- Front wall of the battery box under a drone's hub. It also helps to hang the box. 100 a year.
- Heights count from the box's floor, widths from the centre line.
- The side walls' inner faces are 283.6 mm apart. Each is joined by three 3.2 mm rivets, 13 mm behind the front face, at heights of 19, 117 and 215 mm.
- Two hanging tabs lie on the front face. Each has two M4 screws, 39 mm off centre, at 200 and 218 mm. Nobody can hold a nut inside.
- An 80 mm fan sits behind the wall, centred at 112 mm, with M4 screws on a 71.5 mm square. They also hold a wire finger guard on the front face.
- The hub's plate is 239 mm up.
- Half of a 32 kg box, battery and full tank hangs here: 471 N at 3 g.
- Soot and spray.

The 471 N comes to 118 N on each tab screw and 78 N on each rivet, which 1.2 mm sheet carries easily. I use 5052-H32 because it bends without cracking, laser-cut and powder coated against soot and spray.

Two flanges, 22 mm deep, turn back inside the side walls and take the rivets. They also stiffen the upright edges. The wall stands 233 mm high, 6 mm short of the hub's plate. Both bends run the same way, so the brake makes them simply.

The four tab holes are 5.4 mm, for clinch nuts pressed in before the box is closed; the screws then go in from outside. The fan blows through a 76 mm opening, with four 4.5 mm holes round it.

The part in FreeCAD (millimetres):

```python
"""Box front. z counts from the ground: the box's floor is at z = 731. The front face lies at y = -150."""

import FreeCAD as App
import Part
from FreeCAD import Vector

CLEAR = {3: 3.4, 4: 4.5, 5: 5.5, 6: 6.6}
CLINCH_HOLE, RIVET_HOLE = 5.4, 3.3
BOX_W, BOX_L, BOX_LOW, BOX_HIGH, BOX_T, BOX_FLANGE = 286, 300, 731, 964, 1.2, 22
BOX_RIVET_Y, BOX_RIVET_ZS = 137, (750, 848, 946)
FAN_Z = 843
FAN_P = 71.5
FAN_BORE = 76
TAB_X = 39
TAB_ZS = (931, 949)
X, Y = Vector(1, 0, 0), Vector(0, 1, 0)


def bore(point, normal, d, deep):
    """The cutter for a hole down from a point on a face, against its outward normal."""
    return Part.makeCylinder(d / 2, deep, point, -normal)


def block(half_width, front, back, radius):
    """An upright block as high as the box, with its two front corners rounded."""
    box = Part.makeBox(2 * half_width, back - front, BOX_HIGH - BOX_LOW, Vector(-half_width, front, BOX_LOW))
    corners = [e for e in box.Edges if e.BoundBox.ZLength > 1 and abs(e.CenterOfMass.y - front) < 0.01]
    return box.makeFillet(radius, corners)


INSIDE = BOX_W / 2 - BOX_T
FAN_SCREWS = [(x, FAN_Z + z) for x in (-FAN_P / 2, FAN_P / 2) for z in (-FAN_P / 2, FAN_P / 2)]
TAB_SCREWS = [(x, z) for x in (-TAB_X, TAB_X) for z in TAB_ZS]


def end_wall():
    front, back = -BOX_L / 2, BOX_FLANGE - BOX_L / 2
    outer = block(INSIDE, front, back, 2 * BOX_T)
    inner = block(INSIDE - BOX_T, front + BOX_T, back, BOX_T)
    holes = [bore(Vector(BOX_W / 2, -BOX_RIVET_Y, z), X, RIVET_HOLE, BOX_W) for z in BOX_RIVET_ZS]
    holes += [bore(Vector(x, front, z), -Y, CLINCH_HOLE, BOX_T) for x, z in TAB_SCREWS]
    return outer.cut(inner).cut(holes)


holes = []
for d, points in ((FAN_BORE, [(0, FAN_Z)]), (CLEAR[4], FAN_SCREWS)):
    holes += [bore(Vector(x, -BOX_L / 2, z), -Y, d, BOX_T) for x, z in points]

result = end_wall().cut(holes).removeSplitter()
Part.show(result)
```
